In a prosthetic foot an aluminium adapter is bolted to the front of a carbon fibre shank, with a steel plate behind. Wet carbon corrodes aluminium, so the metal has to be kept off both faces of the shank.

Measured down from the adapter's dome rim:

1. The adapter's back is 32 mm wide and runs from 2.5 to 66.5 mm. Arcs of 25 mm radius cut in from both sides and leave it 14 mm wide at 28 mm. The steel plate is 20 mm wide with round ends, has no waist and runs from 5.5 to 63.5 mm.
2. Two M8 bolts pass through on the centre line, at 15.5 and 53.5 mm. The shank's holes are 9 mm.
3. Each bolt clamps with up to 11 kN. The joint must not go slack.
4. The bolts have little length to spare: 1 mm at most on each face.
5. Rain and sweat, -10 to 60 °C.
6. One piece on each face, so 3,000 a year.

A soft sheet would insulate too, but it would creep and let the bolts go slack. Hard glass and epoxy laminate, 0.5 mm thick, insulates and takes little of the bolts' length. Its area is about 1,400 mm², but the plate covers only about 840 mm² of the rear one, so 22 kN from both bolts presses that one with 26 MPa on average. The laminate bears more than ten times as much.

The outline follows the adapter's back, set in by 0.2 mm all round so that no edge stands out from under it. The holes let the shim shift by 0.5 mm, so it is lined up with the adapter before the bolts are tightened. The outer corners are rounded to 1 mm. The holes are 9 mm, the same as in the shank, so the shim does not hold the bolts off centre. Nor does it centre them: inside the shank only the 0.5 mm of play all round keeps them off the carbon. A meter between bolt and the shank's cut edge shows whether one touches.

The outline is symmetrical about the centre line, so the same piece serves the front and the rear face and one cutting file covers both. Behind, the plate overhangs the shim's waist by up to 3.2 mm a side, but stays 0.5 mm off the carbon there. Routing the sheets in a stack needs no special tool for so simple a shape. A laser would char the edges, and char can conduct.

The model, in build123d:

```python
"""Shim. Has the outline of the adapter's back face; X runs down from the adapter's dome rim. One on each side of the shank keeps adapter and plate off the carbon, which would corrode the aluminium."""

from build123d import *

SHANK_HOLE_D = 9  # ISO 273 medium for M8, the same as in the shank
FLANGE_WIDTH = 32
FLANGE_TOP = 2.5
FLANGE_END = 66.5
WEB_T = 14
SCOOP_R, SCOOP_DOWN = 25, 28
ADAPTER_BOLT_TOP, ADAPTER_BOLT_PITCH = 15.5, 38
ADAPTER_BOLTS_DOWN = (ADAPTER_BOLT_TOP, ADAPTER_BOLT_TOP + ADAPTER_BOLT_PITCH)
SHIM_T = 0.5
SHIM_INSET = 0.2
SHIM_CORNER_R = 1

with BuildPart() as shim:
    with BuildSketch() as outline:
        with Locations(((FLANGE_TOP + FLANGE_END) / 2, 0)):
            Rectangle(FLANGE_END - FLANGE_TOP - 2 * SHIM_INSET, FLANGE_WIDTH - 2 * SHIM_INSET)
        with Locations(*[(SCOOP_DOWN, side * (WEB_T / 2 + SCOOP_R)) for side in (-1, 1)]):
            Circle(SCOOP_R + SHIM_INSET, mode=Mode.SUBTRACT)
        fillet(outline.vertices().filter_by(lambda v: abs(v.Y) > FLANGE_WIDTH / 3), SHIM_CORNER_R)
        with Locations(*[(down, 0) for down in ADAPTER_BOLTS_DOWN]):
            Circle(SHANK_HOLE_D / 2, mode=Mode.SUBTRACT)
    extrude(amount=SHIM_T)

result = shim.part
```
